This arm joins a phone gimbal's tilt rotor to its roll motor; 100,000 a year, outdoors. Datum: the crossing of the two axes, which stand at 73 degrees; mm.
- Tilt rotor: 30.5 across, face 75 along the tilt axis, 19 land, 7.6 shaft head 0.7 proud of it, three M1.6 holes on radius 7.6, clocking hole 2. The running gap's middle is at 84.7. The neighbour's lip, radius 17.05, enters 1; its stop tab reaches 4.6 past the gap's middle outside radius 19.4. Travel 345 degrees.
- Roll motor base: back face 26.4 behind the crossing, 23 diameter, same screws, 1 mm dowel on radius 10.1; an 11.2 bearing flange, a nut and the hollow shaft stand up to 2.8 out of it. The clamp turns ahead of 15.2, with a 17.05 lip that enters 1.3 and a 14.6 degree stop lug that reaches 3.7 in; travel 330. The phone it holds sweeps a radius of 85, with its back 1 behind the crossing and its camera's base 2.5; the lenses, at 4.2, never pass the tilt drum within that travel.
- Light: ring board 28/18.8 x 0.6 and a 30 diffuser behind the roll motor.
- Three cables, up to 1.1, run between the motors and are laid in by hand.
- Moment at the tilt rotor: 0.25 N m.

The arm sets the angle between two axes, so stiffness matters more than strength. I mould it in PA6-GF30 as one piece: tilt drum, hollow beam and roll housing, both round ends 37.6 mm across.

The beam is 22 mm wide and open toward the clamp. The cables drop in from there, and the core draws out along the roll axis; a separate cover closes it on three bosses. The beam's wall is 1.7 mm at its back and about 2 at its sides, the walls round the motors are about 1.5, and the floors are 1.5 mm where the motors are screwed on.

The inside of the drum needs a slide. It draws along the tilt axis, so the drum is bored round that axis and its screw holes are straight. A slide square to the roll axis would run 17 degrees off: it would leave the drum's wall toward the clamp 0.9 mm thick at the mouth and 3.7 at the floor, and straight holes would lock it.

The roll stop is a lug inside the housing. The tilt stop is a tab outside the drum, narrow enough to leave 345 degrees. Behind the roll motor's floor lie three small posts for the light board and a stepped well for the diffuser.

Two places are cored out. Left solid, the drum's end on both sides of the beam would be 4.6 mm thick and the rim round the diffuser about 4. They would cool last, sink, and pull the motor floors out of square.

The drum's floor is sunk by 2.9 mm from the motor's side wherever it lies more than 11.5 mm from the beam's middle plane. Between those two places it slopes away toward the clamp, from 10 mm off the tilt axis to 1.7 mm deep at 14, where it would otherwise be 3.4 thick. Both leave 1.7 mm, and the slide forms them. Only where the beam's sides flare into the drum does up to 3.7 mm stay; that is clear of the screws, but a faint sink mark may show there.

The rim has a groove from the roll motor's side, 2.5 mm deep between radii 15.8 and 16.9. Toward the beam, where the arm is higher, its middle goes 3.3 deep. That leaves 1.5 to 2 mm beside the groove and 2 to 2.8 over it. Only where the beam's sides flare into the roll housing does up to about 4.3 mm stay outside the groove; that too is clear of the screws, but a sink mark may show there. It is broken for 18 degrees at the stop lug, which keeps a solid root.

CAD program (build123d, mm):

```python
"""Upper arm. The origin lies on the roll axis at the roll housing's face, 15.2 behind the crossing of the axes; z points back, away from the clamp, and the tilt drum lies toward -x."""

import math
from functools import cache
from build123d import *

REACH = 84.7                            # from the middle of the tilt motor's gap to the roll axis
SKEW = 17                               # tilt and roll axes are 90 - SKEW apart
STANDOFF = 15.2                         # from where they meet to the roll housing's face
PAN_RANGE, TILT_RANGE, ROLL_RANGE = 310, 345, 330
PAN_STOP, TILT_STOP, ROLL_STOP = [(360 - span) / 2 - 0.4 for span in (PAN_RANGE, TILT_RANGE, ROLL_RANGE)]      # angle of each stop lug
R = 18.8                                # tilt drum and roll housing
GAP = 1                                 # running gap of each motor
LIP_IN = 15.8
LIP_DEEP = 1.3
BORE = 17.35                            # drum round a lip
WALL, FLOOR, COVER = 1.7, 1.5, 1.2
DRAFT, RIB_DRAFT = 0.6, 0.9
SEAM = 0.1                              # round an inlaid cover
PEG_HOLE = 1.8
BASE_D = 23
SHAFT_HEAD_D = 7.6
FLANGE_D = 11.2
MOTOR_H = 12.7
LAND_D = 19
SCREW_R = 7.6
SCREW_HOLE = 2
REGISTER, REGISTER_PLAY = 0.5, 0.15     # recess that centres a base or a bell
DOWEL_D = 1
DOWEL_Y = 10.1
CLOCK_D, CLOCK_X = 2, -SCREW_R          # hole in the bell for the peg of its floor
TILT_MOTOR_Z = 3
ROLL_MOTOR_Z = 11.2
TAB_R = 21.2
DRUM_L, BEAM_HALF, BEAM_FRONT, BEAM_STRAIGHT, ROOT_R, FLARE_R = 13.8, 11, 4.9, 28, 7, 4
BEAM_ROWS = [  # x, half width, crease, top, lean of the section, corner of its crown, fullness
    (-43, 11, 14.5, 18, 11, 6.1, 0.95), (-37, 11, 13.3, 16.8, 6, 6.2, 0.95), (-30, 11, 12.6, 16.2, 1, 6.5, 0.95),
    (-24, 11.2, 12.5, 16.3, 0, 7.3, 0.95), (-19, 12.1, 12.6, 16.7, 0, 8.9, 1), (-14.5, 13.8, 12.8, 17.2, 0, 11.4, 1.15),
    (-10.5, 15.9, 13, 17.5, 0, 14, 1.35), (-7, 17.45, 13.1, 17.6, 0, 15.9, 1.5), (-3.5, 18.47, 13.1, 17.6, 0, 17.1, 1.6),
    (0, R, 13.1, 17.6, 0, 17.5, 1.6)]
BEAM_UNDER, BEAM_BEND_R = 2.4, 60
CHANNEL_HALF, INLAY_HALF, NOTCH_HALF, NOTCH_R, NOTCH_Z = 8.9, 9.8, 2.6, 11, 14.6
LIGHT_R = 15
LIGHT_Z = 16.1
LED_Z = ROLL_MOTOR_Z + FLOOR
LED_T = 0.6
LED_POST_R = 11.5
LED_POSTS = (30, 150, 270)
BEAM_PEGS, BEAM_PEG_L = [(-39, 4.2, 9.7), (-26, -4.2, 8.8), (-55, -4.2, 10)], 3.8
ADD, CUT, KEEP = Mode.ADD, Mode.SUBTRACT, Mode.INTERSECT


def sin(degrees):
    return math.sin(math.radians(degrees))


def cos(degrees):
    return math.cos(math.radians(degrees))


def tan(degrees):
    return math.tan(math.radians(degrees))


def point(frame, *xyz):
    return (frame * Pos(*xyz)).position


def way(frame, *xyz):
    return point(frame, *xyz) - frame.position


DRUM = Pos(0, 0, -STANDOFF) * Rot(0, SKEW, 0) * Pos(-REACH, 0, 0)             # in the upper arm, x along the tilt axis
TILT_AXIS = DRUM * Rot(0, 90, 0)                                              # the same with z along it


def outline(*corners):
    """A face through corners: (x, y), (x, y, radius) where it is rounded, or (x, y, "arc") for a point that an arc passes."""
    edges, spots = [], [Vector(c[0], c[1]) for c in corners]
    for k, corner in enumerate(corners):
        after = (k + 1) % len(corners)
        if corner[2:] == ("arc",):
            edges.append(Edge.make_three_point_arc(spots[k - 1], spots[k], spots[after]))
        elif corners[after][2:] != ("arc",):
            edges.append(Edge.make_line(spots[k], spots[after]))
    face = Face(Wire(edges))
    for corner, spot in zip(corners, spots):
        if corner[2:] not in ((), ("arc",)):
            face = face.fillet_2d(corner[2], [face.vertices().sort_by_distance(spot)[0]])
    return face if face.normal_at().Z > 0 else -face


def oblong(x0, x1, y0, y1, radius=None):
    rounding = (radius,) if radius else ()
    return outline(*[(x, y, *rounding) for x, y in ((x0, y0), (x1, y0), (x1, y1), (x0, y1))])


def stadium(half, y0, y1):
    a, b = y0 + half, y1 - half
    return outline((half, a), (half, b), (0, y1, "arc"), (-half, b), (-half, a), (0, y0, "arc"))


def sector(r0, r1, middle, angle):
    at = lambda r, share: (r * cos(middle + share * angle), r * sin(middle + share * angle))
    return outline(at(r0, -0.5), at(r1, -0.5), (*at(r1, 0), "arc"), at(r1, 0.5), at(r0, 0.5), (*at(r0, 0), "arc"))


def up(z, x=0, y=0):
    return Pos(x, y, z)


def down(z, x=0, y=0):
    return Pos(x, y, z) * Rot(180, 0, 0)


def rearward(y, x=0, z=0):
    """A sketch plane at y that faces -y, with its x along x and its y along z."""
    return Pos(x, y, z) * Rot(90, 0, 0)


def sideways(x, y=0, z=0):
    """A sketch plane at x that faces +x, with its x along y and its y along z."""
    return Pos(x, y, z) * Plane.YZ.location


def pad(sketch, place, depth, draft=0, mode=ADD):
    """Extrudes a sketch from its place; it narrows by the draft."""
    return extrude(place * sketch, depth, dir=way(place, 0, 0, 1), taper=draft, mode=mode)


def pocket(sketch, place, depth, draft=0):
    return pad(sketch, place, depth, draft, CUT)


def across(sketch, half, mode=ADD, place=Pos()):
    """Extrudes a side view, drawn in x and z, to both sides."""
    return pad(sketch, place * rearward(half), 2 * half, mode=mode)


def turned(corners, place=Pos(), mode=ADD):
    """Revolves an outline of radii and heights about the z of its place."""
    return revolve(place * rearward(0) * outline(*corners), Axis(place.position, way(place, 0, 0, 1)), mode=mode)


def post(d, place, depth, draft=DRAFT, mode=ADD):
    return turned([(0, 0), (d / 2, 0), (d / 2 - depth * tan(draft), depth), (0, depth)], place, mode)


def hole(d, place, depth, draft=0):
    return post(d, place, depth, draft, CUT)


def three(place, radius=SCREW_R):
    return [place * Rot(0, 0, angle) * Pos(radius, 0, 0) for angle in (0, 120, 240)]


def arc_lug(r0, r1, middle, angle, place, height):
    """A drafted stop that stands on a ring."""
    less = height * tan(RIB_DRAFT)
    loft([place * sector(r0, r1, middle, angle), place * up(height) * sector(r0 + less, r1 - less, middle, angle - 2 * math.degrees(less / r0))], ruled=True)


def motor_seat(place, pilot_d, centre_d):
    """Register, centre hole and three screw holes for a base or a bell whose face lies at place; z points into the floor."""
    hole(pilot_d + REGISTER_PLAY, place * down(0), REGISTER + 0.2, -8)
    for spot, d in ((place, centre_d), *[(spot, SCREW_HOLE) for spot in three(place)]):
        hole(d, spot * down(FLOOR), FLOOR)


def base_seat(place):
    """It passes the rear bearing's flange, and takes the base's dowel."""
    motor_seat(place, BASE_D, FLANGE_D + 0.6)
    hole(DOWEL_D + 0.3, place * up(0, 0, -DOWEL_Y), FLOOR)


def bell_seat(place):
    """A tapered peg finds the bell's fourth hole while the shaft is held by its nut."""
    motor_seat(place, LAND_D, SHAFT_HEAD_D + 0.6)
    post(CLOCK_D - 0.1, place * down(0, CLOCK_X), 1.2, SKEW + 1)


def beam_section(place, half, crease, top, corner, fullness, front):
    """Across the upper arm: flat drafted sides under a conic crown."""
    foot = half - (crease - front) * tan(RIB_DRAFT)
    edges = [Edge.make_line((-foot, front), (foot, front)), Edge.make_line((foot, front), (half, crease)),
             Edge.make_bezier((half, crease), (corner, top), (0, top), weights=[1, fullness, 1]),
             Edge.make_bezier((0, top), (-corner, top), (-half, crease), weights=[1, fullness, 1]), Edge.make_line((-half, crease), (-foot, front))]
    return place * Face(Wire(edges))


def beam_place(x, top, lean):
    return Pos(x, 0, top) * Rot(0, lean, 0) * sideways(0)


def beam_sections():
    r, half = R - 0.03, BEAM_HALF - 0.03
    angle = math.degrees(math.asin(half / r))
    first = [beam_section(DRUM * sideways(t), half, r * cos(angle), r, r * tan(angle / 2), cos(angle / 2), -4) for t in (BEAM_STRAIGHT - 5, BEAM_STRAIGHT)]
    return first + [beam_section(beam_place(x, top, lean), half, crease - top, 0, corner, fullness, -22)
                    for x, half, crease, top, lean, corner, fullness in BEAM_ROWS]


def beam_front(deep=0.0):
    """Side view of all that lies in front of the upper arm, and so much deeper."""
    xz = lambda t, offset: (point(DRUM, t, 0, offset).X, point(DRUM, t, 0, offset).Z)
    root, z = xz(DRUM_L - deep, BEAM_FRONT + deep), BEAM_UNDER + deep
    foot = xz(DRUM_L - deep, -R - 6)
    return outline((foot[0], -25), foot, (*root, ROOT_R + deep), (root[0] + (root[1] - z) / tan(SKEW), z, BEAM_BEND_R - deep), (0, z), (0, -25))


@cache
def upper_arm_form():
    """The tilt drum, whose back runs on as the arm, and the roll housing."""
    with BuildPart() as beam:
        loft(beam_sections())
        x, half, crease, top, lean, corner, fullness = BEAM_ROWS[-1]
        foot = (half - (crease - top + 22) * tan(RIB_DRAFT), top - 22)
        side = Wire([Edge.make_line((0, top - 22), foot), Edge.make_line(foot, (half, crease)),
                     Edge.make_bezier((half, crease), (corner, top), (0, top), weights=[1, fullness, 1]), Edge.make_line((0, top), (0, top - 22))])
        revolve(sideways(0) * Face(side), Axis((0, 0, 0), (0, 0, -1)), 180)
    with BuildPart() as drum:
        turned([(0, GAP / 2), (R, GAP / 2), (R, BEAM_STRAIGHT), (0, BEAM_STRAIGHT)], TILT_AXIS)
        for side in (1, -1):
            flank = outline((DRUM_L, side * 22), (DRUM_L, side * BEAM_HALF, FLARE_R), (40, side * BEAM_HALF), (40, side * 22))
            pocket(flank, DRUM * up(R * cos(36) + 6) * Rot(-side * RIB_DRAFT, 0, 0) * Pos(0, side * 0.12, -45), 45)
    with BuildPart() as front:
        across(beam_front(), 25)
        hole(2 * R + 0.2, up(0), 6)
        pad(oblong(-2, 25, -25, 25), down(0), 12)
    with BuildPart() as form:
        add(beam.part)
        add(drum.part)
        add(front.part, mode=CUT)
    return form.part


def beam_inlay(half, end):
    """The room of the cover, which lines the arm's front and the drum's end."""
    with BuildPart(mode=Mode.PRIVATE) as inlay:
        across(beam_front(COVER), half)
        hole(2 * end, up(-26), 32)
    return inlay.part


def beam_peg(x, y):
    under = max(BEAM_UNDER + 0.3, point(DRUM, 0, 0, BEAM_FRONT).Z - (x - point(DRUM, 0, 0, BEAM_FRONT).X) * tan(SKEW))
    return up(under + COVER + 2, x, y)


@cache
def make_upper_arm():
    bell, top = MOTOR_H - TILT_MOTOR_Z, ROLL_MOTOR_Z + FLOOR
    with BuildPart() as channel:
        half, wide = CHANNEL_HALF - 0.15, CHANNEL_HALF + 0.3
        across_it = lambda z: outline((wide, z - 34), (half, z - 2.4), (0, z, "arc"), (-half, z - 2.4), (-wide, z - 34))
        loft([DRUM * sideways(t) * across_it(R - WALL) for t in (bell + FLOOR, BEAM_STRAIGHT)]
             + [beam_place(x, high, lean) * across_it(-WALL) for x, _, _, high, lean, *_ in BEAM_ROWS[:6]], ruled=True)
        hole(2 * R - 0.6, up(-24), 44, -RIB_DRAFT)
        pocket(oblong(-20, 20, -40, 30), sideways(point(DRUM, bell + FLOOR, 0, -SCREW_R - 1.9).X) * Rot(-1, 0, 0) * down(0), 20)
    floor = bell - REGISTER
    with BuildPart() as drum_floor:  # raised only in line with the beam; it slopes away toward the clamp
        pad(oblong(-R, R, -11.5, 11.5), TILT_AXIS * down(DRUM_L), DRUM_L - floor, DRAFT)
        across(outline((floor - 0.85, -8), (floor + 1.7, -14), (floor + 1.7, -20), (floor - 0.85, -20)), 12, CUT, DRUM)
    with BuildPart() as drum_room:  # its core draws along the tilt axis
        post(2 * BORE, TILT_AXIS, DRUM_L - WALL, DRAFT)
        add(drum_floor.part, mode=CUT)
    with BuildPart() as part:
        add(upper_arm_form())
        add(beam_inlay(INLAY_HALF + SEAM, R + 0.15), mode=CUT)
        add(channel.part, mode=CUT)
        for x, y, tall in BEAM_PEGS:
            post(3.6, beam_peg(x, y), tall, -RIB_DRAFT)
            hole(PEG_HOLE, beam_peg(x, y), BEAM_PEG_L + 1.2)
        # tilt drum: motor room, stop tab and mark
        add(drum_room.part, mode=CUT)
        bell_seat(TILT_AXIS * up(bell))
        loft([TILT_AXIS * sideways(r) * oblong(-half, half, GAP / 2 + 0.3, end) for r, half, end in ((R - 0.5, 1.2, 6.4), (TAB_R, 1.05, 4.4))], ruled=True)
        pad(stadium(0.6, GAP / 2 + 0.5, 3.6), TILT_AXIS * Rot(0, 0, 180) * sideways(R - 0.4), 0.7, 20)
        # roll housing: motor room, end stop, light well and the harness notch
        turned([(0, -1), (BORE, -1), (BORE - 0.18, ROLL_MOTOR_Z), (12.8, ROLL_MOTOR_Z), (12.4, ROLL_MOTOR_Z - REGISTER), (0, ROLL_MOTOR_Z - REGISTER)],
               mode=CUT)
        arc_lug(LIP_IN, BORE + 0.3, 0, ROLL_STOP + 0.6, down(ROLL_MOTOR_Z + 0.2), ROLL_MOTOR_Z - LIP_DEEP - 0.2)
        for start, r0, r1, deep in ((9, 15.8, 16.9, 2.5), (150, 16, 16.7, 3.3)):  # groove that cores the rim, broken at the lug and deeper toward the beam
            low, high, less = ROLL_MOTOR_Z - 0.2, ROLL_MOTOR_Z + deep, deep * tan(RIB_DRAFT)
            revolve(Rot(0, 0, start) * rearward(0) * outline((r0, low), (r1, low), (r1 - less, high), (r0 + less, high)), Axis.Z, 360 - 2 * start, mode=CUT)
        turned([(0, top), (LIGHT_R - 0.7, top), (LIGHT_R - 0.65, LIGHT_Z), (LIGHT_R + 0.05, LIGHT_Z), (LIGHT_R + 0.1, 19), (0, 19)], mode=CUT)
        base_seat(up(ROLL_MOTOR_Z))
        pocket(oblong(-R - 2, -NOTCH_R, -NOTCH_HALF, NOTCH_HALF), up(-1), NOTCH_Z + 1, DRAFT)
        for angle in LED_POSTS:
            post(1.1, Rot(0, 0, angle) * up(LED_Z, LED_POST_R), LED_T)
    return part.part


result = make_upper_arm()
```
